When a fork truck lowers a stack into the station, something at each corner must bring it to the middle and keep it there. That is this part. Eight per plant, 40 a year.

Distances are from the station's centreline, heights from the floor. The part stands on a steering rail whose top is at 719. Behind it are:
- a panel, inner face at 436, up to 927;
- a 70 mm post, inner face at 440, up to 1452;
- above that a 40 mm guide post, inner face at 446. A collar at 1452 to 1460 has a 41.5 mm slot open toward the stack.

Pallets are 800 mm wide and need 10 mm of play each side, from the rail up to at least 1250. A 500 kg stack may come down up to 46 mm off centre, where it touches a guide post. Painted steel all round, everything welded but the guide post: it is clamped in the 70 mm post and must lift out upward, with the collar welded to it.

The part is a rib on edge, laser-cut from 12 mm S235. All its work is in the outline, so a flat blank needs no bending.

Its front edge stands at 410 mm, which gives the 820 mm way, and runs straight up to 1380. From there it slopes back to 444 mm at 1530. The slope moves 34 mm in 150 mm, steep enough for wood to slide down. The stack still lies on the truck's forks and slides over once the push overcomes friction, about 0.3 × 4,905 = 1,470 N, shared by two ribs. Up to 1452 the post behind takes it; above that the thin tip may bend back onto the guide post. A 200 mm radius softens the knee.

The back edge steps from 436 to 440 above the panel, and to 444.5 above the post, so it bears on both. The top passes through the collar's slot and stays 1.5 mm clear of the guide post, which can still be lifted out. That leaves a lip of 2 mm at the top. By itself the slope catches a stack only up to 44 mm off centre, 2 mm short of the need: one that rubs down a guide post would snag on the lip and tilt. So the guide post's designer is asked for a steel ramp on each post's inner face above the rib, 20 mm wide, 4 mm thick at its foot at 1532 and tapering to nothing at 1552. Its foot stands at 446 − 4 = 442 mm, 2 mm in front of the rib's tip, so a stack 46 mm off centre slides past the lip and onto the slope. The ramp is welded along its sides only, which keeps the 2 mm between its foot and the rib free of weld, and it lifts out with the post. The guide post as drawn still lacks this ramp; it must be added before the plant is made, for until then a stack can snag.

CAD program (CadQuery, mm):

```python
"""Stack guide. It stands on the side guide, with its back on panel and post; x counts from the station's centre line, y from the floor."""

import cadquery as cq

TUBE = 70
POST_Y = 475
POST_TOP = 1452
PANEL_T = 4
PANEL_H = 220
PANEL_LOW = 707
PANEL_Y = POST_Y - TUBE / 2  # its outer face
WAY = 820
WAY_T = 12
FUNNEL_LOW, FUNNEL_TOP, FUNNEL_TIP, FUNNEL_GAP = 1380, 1530, 0.5, 1.5  # here the stack guides slope back to the guide posts, which still need ramps from 2 above the tip
POLE = 40
POLE_INSET = 9  # from the thick post's centre toward the stack
POLE_Y = POST_Y - POLE_INSET

low, panel, over_panel, over_post = PANEL_LOW + WAY_T, PANEL_Y - PANEL_T, PANEL_LOW + PANEL_H + FUNNEL_GAP, POST_TOP + FUNNEL_GAP
back = POLE_Y - POLE / 2 - FUNNEL_GAP
guide = (
    cq.Workplane("XY")
    .polyline([(WAY / 2, low), (panel, low), (panel, over_panel), (PANEL_Y, over_panel), (PANEL_Y, over_post), (back, over_post),
               (back, FUNNEL_TOP), (back - FUNNEL_TIP, FUNNEL_TOP), (WAY / 2, FUNNEL_LOW)])
    .close()
    .extrude(WAY_T)
    .edges(cq.selectors.NearestToPointSelector((WAY / 2, FUNNEL_LOW, WAY_T / 2)))
    .fillet(200)
)

result = guide
```
